A spray drone's two rear legs need a tie between them so that a hard landing can't spread them.

Take the middle of the tie as datum, with x across the aircraft. The legs are 28 mm tubes whose axes cross the tie's line at x = ±157.7 mm. They lean inward by 7.4° toward the top. A clamp on each leg has a round 20 mm seat for the tie, starting at x = ±105.7 mm and running outward to the leg. The tie must not touch the leg tubes.

It carries about 300 N along its length, in either direction. It sits low, in spray, mud and wash water. Quantity: 2,000 a year.

This is a straight member with an axial load and round seats at both ends, so a length of 20 mm tube does the job. It is sawn from 6061-T6 and powder coated against spray and mud. It needs no holes because the clamps grip it.

The wall is 1.5 mm. That leaves 87 mm² of metal, and 300 N gives only 3.4 MPa. A solid bar would weigh about 240 g against 66 g for the tube, with no use for the extra strength.

The length is 282 mm, so each end reaches x = 141 mm and lies 35 mm deep in its clamp. The leg's surface is nearest at the top of the bar because the leg leans inward. About 1.3 mm of clearance remains there.

The part in CadQuery (millimetres):

```python
"""Rear bar."""

import cadquery as cq

BAR_D = 20
BAR_WALL = 1.5
BAR_HALF = 141

result = (
    cq.Workplane("YZ")
    .circle(BAR_D / 2)
    .circle(BAR_D / 2 - BAR_WALL)
    .extrude(BAR_HALF, both=True)
)
```
